A service robot shows its state by a coloured line of light round the neck, which should look even and be seen from every side. An LED strip, 2 mm high, lies on a flat oval land of 162 x 148 mm; the strip's outer edge is an oval of 158 x 144 and its inner edge one of 151 x 137. The part that covers it must pass round a neck of up to 149 x 135 mm and stay inside the body's top edge, an oval of 166 x 154 set 1 mm further back than the land, and 20 are needed a year.

The part is both lens and lid for the strip. I print it in translucent resin, which scatters the light and suits an oval made 20 times a year.

It is 164 by 150 mm outside and 150 by 136 inside, so it has 0.5 mm round the neck. It lies 2 mm inside the body's edge at the back and the sides, but at the front it is flush with it and not inside, so the least scatter in the print makes it stand out. The outside must therefore be 163 mm long instead of 164, with the inside and the rebate left as they are: that puts the front 0.5 mm inside the edge, and still covers the land's 162. It is 6 mm high. A rebate 2.5 mm deep in the underside takes the strip, with 0.5 mm above it and 0.5 on its outer side. The 3.5 mm of resin over the strip blurs the single LEDs.

Outside the strip a skirt, 2.5 mm wide, comes down to the land. 1.5 mm of it stands on the land and is glued, and the last 1 mm overhangs and hides the land's edge. The top outer edge slopes in by 1.8 mm over the last 2 of height.

CAD program (build123d, mm):

```python
"""Light ring."""

from build123d import *

Z = Vector(0, 0, 1)
CUT = Mode.SUBTRACT
LIGHT_RING = (82, 75)
LIGHT_W = 7
LIGHT_H = 6


def along_z(sketch, a, b, mode=Mode.ADD):
    extrude(Plane.XY.offset(a) * sketch, b - a, dir=Z, mode=mode)


def oval(grow):
    return Face(Wire([Edge.make_ellipse(LIGHT_RING[0] + grow, LIGHT_RING[1] + grow)]))


with BuildPart() as part:
    loft([oval(0), Pos(0, 0, LIGHT_H - 2) * oval(0), Pos(0, 0, LIGHT_H) * oval(-1.8)], ruled=True)
    along_z(oval(-LIGHT_W), 0, LIGHT_H, CUT)
    along_z(oval(-2.5), 0, 2.5, CUT)

result = part.part
```
